- Passes torque from the first to the second stage of a joint gearbox.
- Datum: joint plate's face, z outward.
- It turns in two ball bearings: 4 x 9 x 4 from z = -10 to -6, and 3 x 7 x 3 from z = 4.5 to 7.5. Their inner rings are 5.6 and 4.3 mm across.
- It drives a wheel of 85 teeth, module 0.6, at a centre distance of 30.6 mm, whose teeth lie from z = -5.5 to -0.5.
- It is driven by a hardened wheel with a 6 mm bore, from z = 0.6 to 4.
- Peak torque 1 N m, 972 rpm, both directions.
- Greased, indoors.
- 200 a year.

The centre distance leaves 17 teeth for the pinion, the fewest that a 20° hob cuts without undercut. Its tip is 11.4 mm across, too small to bore for a separate shaft of useful size, so pinion and shaft are one piece. The teeth run from z = -5.7 to 0, a little wider than the wheel.

At the peak the tooth force is 1 N m / 5.1 mm = 196 N, or roughly 220 MPa at the tooth's root. I turn the shaft from 16MnCr5, hob it, case-harden it, and grind the seats in one holding so that they run true to each other.

The wheel's seat is 6.016 mm. That press fit holds about 4 N m and needs no key in so thin a shaft. An 8.4 mm collar locates the wheel. The shoulders at the bearings are 5.4 and 4.2 mm, so they touch the inner rings only, with 0.1 mm of end float.

CAD program (build123d, mm):

```python
"""First shaft."""

import math
from build123d import *

FIRST_TIGHT = 0.016
END_FLOAT = 0.1  # of each gear shaft between its bearings
FIRST_PINION = (0.6, 17, 0)
BACKLASH = 0.04  # of the module, on each wheel
WELL = -6  # floor of the plate's gear well
FIRST_WHEEL_Z = (0.6, 4)
CASE_CEILING = 4.5


def fillet_runs(corners, closed=True):
    """Lines (start, end) and arcs (start, middle, end) through corners (x, y) or (x, y, radius)."""
    points, turns = [Vector(*c[:2]) for c in corners], []
    for k, (corner, here) in enumerate(zip(corners, points)):
        if len(corner) < 3 or not closed and k in (0, len(points) - 1):
            turns.append((here,))
            continue
        back, on = (points[k - 1] - here).normalized(), (points[(k + 1) % len(points)] - here).normalized()
        half, radius = math.radians(back.get_angle(on)) / 2, corner[2]
        reach = radius / math.tan(half)
        turns.append((here + back * reach, here + (back + on).normalized() * (radius / math.sin(half) - radius), here + on * reach))
    runs = []
    for k, turn in enumerate(turns):
        if len(turn) == 3:
            runs.append(turn)
        following = turns[(k + 1) % len(turns)][0]
        if (closed or k < len(turns) - 1) and (following - turn[-1]).length > 1e-6:
            runs.append((turn[-1], following))
    return runs


def edges_of(runs):
    return [Edge.make_line(*run) if len(run) == 2 else Edge.make_three_point_arc(*run) for run in runs]


def outline(corners, mode=Mode.ADD):
    """A polygon with rounded corners in the open sketch."""
    add(Face(Wire(edges_of(fillet_runs(corners)))), mode=mode)


def turned(profile, mode=Mode.ADD):
    """Revolves (radius, z) corners about Z."""
    with BuildSketch(Plane.XZ, mode=Mode.PRIVATE) as sketch:
        outline(profile)
    revolve(sketch.sketch, Axis.Z, mode=mode)


def shaft_profile(steps, lead=0.3):
    """(radius, z) corners of a shaft from (diameter, z from, z to) steps; each step that stands proud has a lead-in, unless it is no longer than three of them."""
    corners = [(0, steps[0][1])]
    for k, (diameter, z0, z1) in enumerate(steps):
        r = diameter / 2
        corners += [(r - lead, z0), (r, z0 + lead)] if k == 0 or diameter > steps[k - 1][0] and z1 - z0 > 3 * lead else [(r, z0)]
        corners += [(r, z1 - lead), (r - lead, z1)] if k == len(steps) - 1 or diameter > steps[k + 1][0] and z1 - z0 > 3 * lead else [(r, z1)]
    return [*corners, (0, steps[-1][2])]


def tip_diameter(gear):
    module, count, shift = gear
    return module * (count + 2 + 2 * shift)


def cut_teeth(gear, z0, z1):
    """Cuts the gaps of a 20 degree involute gear out of its blank; a tooth stands on +X."""
    module, count, shift = gear
    pressure, pitch = math.radians(20), module * count / 2
    base, root, tip = pitch * math.cos(pressure), pitch - module * (1.25 - shift), tip_diameter(gear) / 2 + 0.05
    involute = lambda angle: math.tan(angle) - angle
    half = lambda r: (math.pi / 2 + 2 * shift * math.tan(pressure) - BACKLASH) / count + involute(pressure) - involute(math.acos(min(base / r, 1)))
    polar = lambda r, angle: Vector(r * math.cos(angle), r * math.sin(angle), z0)
    foot, step = max(base, root), 2 * math.pi / count
    rising, falling = ([polar(r, at + way * half(r)) for r in (root, foot, (foot + tip) / 2, tip)] for at, way in ((0, 1), (step, -1)))
    runs = [rising[1:], falling[1:], (rising[3], polar(tip + module / 4, step / 2), falling[3]), (rising[0], falling[0]), *([rising[:2], falling[:2]] if foot > root else [])]
    gap = Solid.extrude(Face(Wire(edges_of(runs))), (0, 0, z1 - z0))
    with PolarLocations(0, count):
        add(gap, mode=Mode.SUBTRACT)


FIRST_BORE = 6
CASE_SHOULDER = CASE_CEILING - END_FLOAT
FIRST_PINION_Z = (WELL + 0.3, 0)
FIRST_SHAFT = [(4, WELL - 4, WELL), (5.4, WELL, FIRST_PINION_Z[0]), (tip_diameter(FIRST_PINION), *FIRST_PINION_Z), (8.4, 0, FIRST_WHEEL_Z[0]), (FIRST_BORE + FIRST_TIGHT, *FIRST_WHEEL_Z), (4.2, FIRST_WHEEL_Z[1], CASE_SHOULDER), (3, CASE_SHOULDER, CASE_CEILING + 3)]

with BuildPart() as shaft:
    turned(shaft_profile(FIRST_SHAFT))
    cut_teeth(FIRST_PINION, *FIRST_PINION_Z)

result = shaft.part
```
